- Sole plate of a handheld steel-cutting saw; it slides on the work and carries the saw. 20,000 a year.
- Datum: on the sole, under the arbor, in the blade's plane. X forward, Y toward the motor, Z up.
- Blade and swinging guard pass through within X -105 to 92, Y -9 to 13.
- It carries, on its top face: a hinge bracket (X 123.5 to 141.5, Y 1.7 to 36.3), a depth bracket (X -97 to -74, Y 48 to 72), a chip baffle (X 52 to 96, foot Y -24 to -12) and two clamp bridges at X -131 and 151.5, Y 47 to 65.
- Under each bridge a guide arm, 15 x 2.5 mm, lies on the top face and slides along Y past both edges.
- The motor overhangs to Y 229.
- The user sights the cut at the front edge.
- Hands push with up to 250 N if the front catches. Hot chips, rough steel.

The plate must stay flat, slide over rough steel and take four kinds of bracket, so it is 2 mm DC01 sheet: stamped, bent, then powder coated after the brackets are welded on.

It runs from X -145 to 166, which puts both guide arms on the plate. It reaches 96 mm toward the motor but only 44 mm the other way, because the weight hangs on the motor's side.

All four edges turn up, to stiffen the sheet and let it ride over steps. The sides and rear stand 8 mm high and the front 6 mm. A 4 mm gap in the front lip straddles the blade's plane as a sight notch.

The side rims, and the flat tab 3.5 mm wide beside each, end 3.5 mm short of the lips' outer faces, at X -141.5 and 162.5, where the lips begin to rise. If they ran out to the plate's ends, the tabs' square edges at sole level would meet a step before the lips do. Now the lips lift the plate onto a step that lies straight across its way before the tabs get there. A step that meets a corner alone can still catch the tab; the user must then let the blade stop before lifting the saw over it, as a running blade can kick back. At least 2.5 mm of rim is left beside the arms' openings.

The blade slot is 220 x 29 mm and clears blade and guard by at least 3 mm at the sides. Each arm passes through 16 mm wide openings in the side rims, with 0.5 mm of play at each edge and above. The top 3 mm of rim stays whole over them.

The model, in FreeCAD:

```python
"""Base."""

import FreeCAD as App
import Part
from FreeCAD import Vector

SHEET = 2
BEND = 1.5
BASE_X, BASE_Y, BASE_RIM, BASE_LIP, RELIEF = (-145, 166), (-44, 96), 8, 6, 4.5
BLADE_SLOT = ((-116, 104), (-12, 17))
FRONT_LIPS, REAR_LIPS = [(-35, -2), (2, 50), (64, 87)], [(-35, 50), (64, 87)]
ARMS_X = (-131, 151.5)
ARM_W = 15
ARM_T = 2.5
ARM_PLAY = 0.5


def block(x0, x1, y0, y1, z0, z1):
    return Part.makeBox(x1 - x0, y1 - y0, z1 - z0, Vector(x0, y0, z0))


def prism(points, direction):
    return Part.Face(Part.makePolygon(points + points[:1])).extrude(direction)


def fillet(shape, radius, middles):
    """Fillet the edges that have their middles at the given points."""
    edges = [e for e in shape.Edges if any(e.CenterOfMass.distanceToPoint(m) < 1e-5 for m in middles)]
    return shape.makeFillet(radius, edges)


def lip(end, way, height, a, b):
    """Bent lip from y = a to b, standing at the given end of the base."""
    inner, mid = end + way * SHEET, (a + b) / 2
    foot = end + way * 9
    profile = [(end, 0), (foot, 0), (foot, SHEET), (inner, SHEET), (inner, height), (end, height)]
    shape = prism([Vector(x, a, z) for x, z in profile], Vector(0, b - a, 0))
    shape = fillet(shape, BEND, [Vector(inner, mid, SHEET)])
    return fillet(shape, BEND + SHEET, [Vector(end, mid, 0)])


(x0, x1), (y0, y1) = BASE_X, BASE_Y

# Sheet with its two long rims bent up; it ends where the lips begin to rise, so that its corners don't meet a step first
profile = [
    (y0, 0), (y1, 0), (y1, BASE_RIM), (y1 - SHEET, BASE_RIM),
    (y1 - SHEET, SHEET), (y0 + SHEET, SHEET), (y0 + SHEET, BASE_RIM), (y0, BASE_RIM),
]
base = prism(
    [Vector(x0 + BEND + SHEET, y, z) for y, z in profile],
    Vector(x1 - x0 - 2 * (BEND + SHEET), 0, 0),
)
mid = (x0 + x1) / 2
base = fillet(base, BEND, [Vector(mid, y0 + SHEET, SHEET), Vector(mid, y1 - SHEET, SHEET)])
base = fillet(base, BEND + SHEET, [Vector(mid, y0, 0), Vector(mid, y1, 0)])

# Lips at both ends, with relief around them
for end, way, height, lips in ((x0, 1, BASE_RIM, REAR_LIPS), (x1, -1, BASE_LIP, FRONT_LIPS)):
    base = base.cut(block(end - RELIEF, end + RELIEF, lips[0][0] - SHEET, lips[-1][1] + SHEET, 0, SHEET))
    for a, b in lips:
        base = base.fuse(lip(end, way, height, a, b)).removeSplitter()

# Openings for the arms
for x in ARMS_X:
    for y in (y0, y1):
        base = base.cut(
            block(x - ARM_W / 2 - ARM_PLAY, x + ARM_W / 2 + ARM_PLAY, y - RELIEF, y + RELIEF, 0, SHEET + ARM_T + ARM_PLAY)
        )

# Blade slot
slot = block(*BLADE_SLOT[0], *BLADE_SLOT[1], 0, SHEET)
base = base.cut(fillet(slot, 4, [Vector(x, y, SHEET / 2) for x in BLADE_SLOT[0] for y in BLADE_SLOT[1]]))

result = base.removeSplitter()
Part.show(result)
```
